A removable support holds the car's sill above the dolly's carriage. You have its upright.

Datum is the carriage's flat top. A spigot rises from it, 47.2 mm across and 45 mm high, its upper 20 mm tapered. The upright drops over this by hand, with 0.5 to 1.2 mm of play, and can turn. The underside of a steel saddle, flat over 76 x 100 mm, is welded on top at 80 mm. Two 6 mm holes in the saddle, 32 mm apart about the axis, must open into a hollow, so that plating solution can drain.

The load is 9.81 kN straight down and must go into the carriage, not the spigot. Expect dust and wash water. The shop needs 2,000 a year.

Stock tube suits this: it is hollow for draining, welds to the saddle, and bears on its own end. I choose 55 x 4 mm in S235, sawn 80 mm long. Its 47 mm bore covers both drain holes, whose far edges lie 19 mm from the axis.

That bore will not pass the 47.2 mm spigot, and drawn tube varies anyway. So the foot is bored to 48 mm, which gives 0.8 mm of play. The socket is 47 mm deep, 2 mm more than the spigot, so the foot always lands on the carriage.

A 1 mm lead-in helps it on. The ring that remains at the foot, 50 to 55 mm across, has 412 mm² and carries 24 MPa, so a stronger steel would gain nothing. The foot is faced square, and the post is zinc plated after welding.

The part in CadQuery (millimetres):

```python
"""Short post."""

import cadquery as cq

POST_D = 55
POST_WALL = 4
SHORT_H = 80
SOCKET_D, SOCKET_H, SOCKET_LEAD = 48, 47, 1  # bored in the foot

result = (
    cq.Workplane("XY")
    .circle(POST_D / 2)
    .circle(POST_D / 2 - POST_WALL)
    .extrude(SHORT_H)
    # The bore that goes over a spigot, with its lead-in.
    .faces("<Z")
    .workplane()
    .hole(SOCKET_D, SOCKET_H)
    .faces("<Z")
    .edges(cq.selectors.RadiusNthSelector(0))
    .chamfer(SOCKET_LEAD)
)
```
